- Each tail control surface of a drone is turned by a pushrod. This part takes the push and closes the surface's inboard end.
- Datum: the hinge line on the chord plane; y aft, z up.
- The hinge bends at z +7. The surface is about 16 thick at the hinge and tapers to its trailing edge, about 69 aft.
- The pushrod's ball link has an M3 screw and stands at y 0, z −18, with the ball's centre 5.2 outboard of this part's inboard face.
- A 3 mm plywood spar ends against this part, centred at y 14.5. A filler block behind the spar offers a flat bonding face.
- The lower skin starts at y 7.
- Pushrod force: 109 N at the servo's peak, in both directions.
- Travel: 28° up, 20° down.
- 240 a year; one shape should serve both sides.

At 25 mm below the hinge, 109 N makes 2.7 N m, which has to enter a thin plywood and plastic box. One flat plate does both jobs: it is the horn and the end rib, so the torque spreads over the whole section and not into a bolted-on lever.

I cut it from 2 mm 6061-T6 sheet. Being flat, it fits left and right alike, and laser cutting needs no tool.

The outline follows the outside of the skins, so the plate covers their ends. From the lower skin an arm slopes forward and down to a 3.1 mm hole in a round eye of 9 mm. Measured square to its slope, the arm is about 7 mm wide where it leaves the skin: 109 N × 8 mm / 16 mm³ = 55 MPa. The ball pulls 4.2 mm beside the plate's middle, which also bends the arm sideways, where it is only 2 mm thick: at most 109 N × 4.2 mm / 4.7 mm³ = 97 MPa. Together that is 152 MPa at worst, below the 240 MPa or more at which the T6 temper yields; soft 6061 would bend.

A slot of 3.3 × 6.3 mm takes a tenon on the spar. The torque then bears on wood and metal edges as well as on the adhesive.

The model, in CadQuery:

```python
"""Ruddervator horn, drawn flat: from the datum, X runs aft (the brief's y) and Y up (its z); the thickness is centred on Z = 0."""

import math
import cadquery as cq

GLUE = 0.15  # bond line
SEAM = 0.09  # each half shell stands this far off its parting plane
RIB = 3


class TAIL:
    le = (0, 0.362)
    te = (253, 0.096)
    camber = 0
    thick = 0.105
    wall = 0.8
    hinge = 0.70
    flap = (85, 328)
    down = 20


HINGE_GAP = 0.4
WEB_Y = 14.5
END_RIB = 2
HORN_DROP = 10


def tand(a):
    return math.tan(math.radians(a))


def steps(a, b, count):
    return [a + (b - a) * k / (count - 1) for k in range(count)]


def edges_at(p, u):
    """Leading and trailing edge of the skin's inner face."""
    return p.le[0] + p.le[1] * u + p.wall, p.te[0] + p.te[1] * u - p.wall


def naca(t, side, camber, thick):
    """A point of the unit four-digit section; t is the root of the chord fraction."""
    f = t * t
    mean = camber * (1 - ((f - 0.4) / (0.4 if f < 0.4 else 0.6)) ** 2)
    return f, mean + side * 5 * thick * (0.2969 * t - 0.126 * f - 0.3516 * f ** 2 + 0.2843 * f ** 3 - 0.1036 * f ** 4)


def fraction(p, u, v):
    le, te = edges_at(p, u)
    return (v - le) / (te - le)


def height(p, u, v, side, grow=0):
    le, te = edges_at(p, u)
    f, h = naca(math.sqrt(fraction(p, u, v)), side, p.camber, p.thick)
    slope = (naca(math.sqrt(f + 1e-4), side, p.camber, p.thick)[1] - h) / 1e-4
    return h * (te - le) + side * (SEAM + grow * math.hypot(1, slope))


def plan_place(p, u, f):
    """In the chord plane, with X along a line of one chord fraction."""
    a, b = (le + f * (te - le) for le, te in (edges_at(p, u), edges_at(p, u + 1)))
    return cq.Plane(origin=(u, a, 0), xDir=(1, b - a, 0), normal=(0, 0, 1))


def flap_place(p):
    return plan_place(p, p.flap[0], p.hinge)


def flap_height(p, x, y, side, grow=0):
    at = flap_place(p).toWorldCoords((x, y, 0))
    return height(p, at.x, at.y, side, grow)


def flap_setback(p):
    """The lower skin starts this far behind the hinge, so that the surface can go down."""
    return round((flap_height(p, 0, 0, 1) - flap_height(p, 0, 0, -1)) * tand(p.down) + 2)


def horn_z(p):
    return round(flap_height(p, 0, 0, -1, p.wall) - HORN_DROP)


def horn_tenon(p):
    """The height and the middle of the tenon by which a control surface's spar stands in its horn."""
    low, high = (flap_height(p, 0, WEB_Y, side) for side in (-1, 1))
    return round((high - low) / 2), (high + low) / 2


p = TAIL
x = END_RIB / 2

place = flap_place(p)
start = place.toWorldCoords((x, 0, 0))
chord = (edges_at(p, start.x)[1] - start.y) / (place.yDir.y - p.te[1] * place.yDir.x) - 0.2
top, bottom = (
    [(y, flap_height(p, x, y, side, p.wall)) for y in steps(first, chord, 6)]
    for side, first in ((1, HINGE_GAP), (-1, flap_setback(p) + 12))
)
pivot_y = horn_z(p)
tenon_height, tenon_y = horn_tenon(p)

plate = (
    cq.Workplane("XY")
    .spline(top, parameters=list(range(len(top))))
    .lineTo(*bottom[-1])
    .spline(bottom[::-1], parameters=list(range(len(bottom))))
    .lineTo(2.5, pivot_y - 3.5)
    .lineTo(-2.5, pivot_y + 3.5)
    .lineTo(flap_setback(p), pivot_y + HORN_DROP)
    .close()
    .extrude(END_RIB / 2, both=True)
    .union(cq.Workplane("XY", origin=(0, pivot_y, 0)).cylinder(END_RIB, 4.5))
    .moveTo(0, pivot_y)
    .circle(1.55)
    .moveTo(WEB_Y, tenon_y)
    .rect(RIB + 2 * GLUE, tenon_height + 2 * GLUE)
    .cutThruAll()
)

result = plate
```
